Water must not pass between a plug's neck and its cable, a rubber jacket of 16 to 22 mm, under IP67 immersion. Taking the neck's seat as datum, there is a groove ahead of it, 27.8 to 32.8 mm in diameter and 3.5 mm deep; behind it, the base of a plastic collet stands at 2 mm, with a bore of 29.3 mm narrowing to 28.8 mm, and its teeth begin at 26.7 mm, open to 22.2 mm. As the gland nut is tightened the collet's fingers bend inward and press on this part, which should grip the jacket before the teeth do; the seal to the neck must hold whatever the nut's position. Yearly need: 100,000.

Two leaks need closing, so the seal has two working zones.

- **To the neck:** a skirt 3 mm thick is pushed into the 2.5 mm groove, a squeeze of about 17%. The groove alone sets it, so the nut's position has no effect.
- **To the cable:** a lip of 19.6 mm bore lies just ahead of the teeth. Being narrower than their 22.2 mm, it meets the jacket first. The fingers press on its 4.6 mm of rubber to close it on thinner cable.

Ahead of the lip the bore is 22.4 mm or more, so a 22 mm jacket slides through until the lip. A shoulder fills the 2 mm between seat and collet.

EPDM of 50 Shore A is compression moulded, parted at the shoulder and the end face to keep flash off the lip, and stripped off its core.

The part in build123d (millimetres):

```python
"""Cable seal. z counts rearward, and the neck's seat lies at z = 120."""

from math import radians, tan
from build123d import *

DRAFT = 0.6
WALL = 2.5
NUT_END_Z = 156.7
ENTRY_R = 11.5
NUT_CONE_ANGLE = 35
SEAT_Z = 120
COLLET_Z = 122
SKIRT_R = 13.9
SKIRT_T = 3
SKIRT_L = 3
CABLE_R = 11
SEAL_R = 14.4
SEAL_LIP_R = 9.8
FINGER_T = 1.5
TOOTH_T = 1.8
NUT_FLOOR_Z, NUT_SLOPE = NUT_END_Z - WALL, tan(radians(NUT_CONE_ANGLE))
FINGER_R = SEAL_R + FINGER_T
FINGER_TIP_Z = NUT_FLOOR_Z - (FINGER_R - 0.4 - ENTRY_R) / NUT_SLOPE
TOOTH_Z = FINGER_TIP_Z - TOOTH_T
SEAL_END_Z = TOOTH_Z - 0.5


def lean(length):
    """What a drafted wall gives over its length."""
    return length * tan(radians(DRAFT))


def outline(points, plane=Plane.XZ):
    """A closed outline; a third number rounds its corner."""
    with BuildSketch() as sketch:
        with BuildLine():
            Polyline([p[:2] for p in points], close=True)
        make_face()
        for u, v, radius in (p for p in points if len(p) == 3):
            fillet(sketch.vertices().sort_by_distance((u, v, 0))[0], radius)
    return plane * sketch.face()


SEAL_BORE = [
    (CABLE_R + 2, SEAT_Z), (CABLE_R + 0.5, SEAT_Z + 2), (CABLE_R + 0.2, SEAL_END_Z - 4.5),
    (SEAL_LIP_R, SEAL_END_Z - 2), (SEAL_LIP_R, SEAL_END_Z - 0.6), (SEAL_LIP_R + 0.6, SEAL_END_Z),
]

# 50 Shore A, for cable of 16 to 22 mm. Its lip meets the jacket before the teeth do; its skirt is squeezed in the neck's groove, however the nut stands
skirt, tip = SKIRT_R + SKIRT_T, SEAT_Z - SKIRT_L
with BuildPart() as part:
    revolve(outline([
        *SEAL_BORE, (SEAL_R, SEAL_END_Z, 0.5), (SEAL_R + lean(TOOTH_Z - COLLET_Z), COLLET_Z), (skirt - 0.7, COLLET_Z),
        (skirt - 0.7, SEAT_Z), (skirt, SEAT_Z - 0.8), (skirt, SEAT_Z - 1.8), (skirt - 1, tip), (SKIRT_R + 0.4, tip), (SKIRT_R, tip + 1), (SKIRT_R, SEAT_Z),
    ]), Axis.Z)

result = part.part
```
